The mast of an outdoor robot has an upright aluminium channel of 4 mm sheet as its spine, 145 mm wide, with its front corners cut at 45 degrees by 18 mm, and its top end is open to the rain. A removable shell covers the mast from behind, but its roof begins only 18 mm behind the spine's front face; the roof's underside passes 3 mm above the spine's top edge, and the shell's sides run 0.5 mm outside the spine. The front strip must be closed for 150 masts a year, without hindering the shell, which slides on from the rear.

Only the strip ahead of the roof is open, but a plate that ended level with the roof's edge would let rain run in at the joint. So the cap reaches 38 mm back from the front face, 20 mm of it under the roof.

It is a flat 2 mm blank of 5052, laser-cut, welded onto the spine's top edge and powder coated with it. Before coating, the seam is ground flush with the spine's sides, because a standing bead would foul the shell. At that thickness 1 mm is left below the roof, so the shell still slides on. A 3 mm sheet would touch.

The outline follows the spine's outside, 145 mm wide with the same cut corners, because the shell passes only 0.5 mm further out. The corners are rounded to 4 mm. The joint with the roof is a lap and not a seal: it sheds rain, but a jet from the front could pass.

The model, in FreeCAD:

```python
"""Spine cap. x points forward: the spine's front face is at x = -147, its top edge at z = 0."""

from math import sin, sqrt, tan

import FreeCAD as App
import Part
from FreeCAD import Vector

THIN = 2
MAST_FRONT = -147
MAST_Y = 75
MAST_CORNER = 18
SHELL_FRONT = MAST_FRONT - MAST_CORNER
SHELL_PLAY = 0.5  # a side, over the spine
SPINE_Y = MAST_Y - THIN - SHELL_PLAY
SPINE_T = 4


def outline(points):
    """A face through the points; a third number rounds that corner."""
    corners = [Vector(p[0], p[1], 0) for p in points]
    bends = []
    for i, (point, corner) in enumerate(zip(points, corners)):
        radius = point[2] if len(point) == 3 else 0
        if not radius:
            bends.append([corner])
            continue
        back = (corners[i - 1] - corner).normalize()
        ahead = (corners[(i + 1) % len(corners)] - corner).normalize()
        half = back.getAngle(ahead) / 2
        start = corner + back * (radius / tan(half))
        middle = corner + (back + ahead).normalize() * (radius / sin(half) - radius)
        end = corner + ahead * (radius / tan(half))
        bends.append([start, middle, end])
    edges = []
    for bend, following in zip(bends, [*bends[1:], bends[0]]):
        if len(bend) == 3:
            edges.append(Part.Arc(*bend).toShape())
        edges.append(Part.LineSegment(bend[-1], following[0]).toShape())
    return Part.Face(Part.Wire(edges))


def mirrored(half):
    """Both halves of an outline that is symmetric about its first axis."""
    return [*half, *[(p[0], -p[1], *p[2:]) for p in half[::-1]]]


def spine_plan(back, inset):
    y, cut = SPINE_Y - inset, MAST_CORNER - inset * (2 - sqrt(2))
    return [(MAST_FRONT - inset, y - cut, SPINE_T), (MAST_FRONT - inset - cut, y, SPINE_T), (back, y)]


cap = outline(mirrored(spine_plan(SHELL_FRONT - 20, 0))).extrude(Vector(0, 0, THIN))

result = cap
Part.show(result)
```
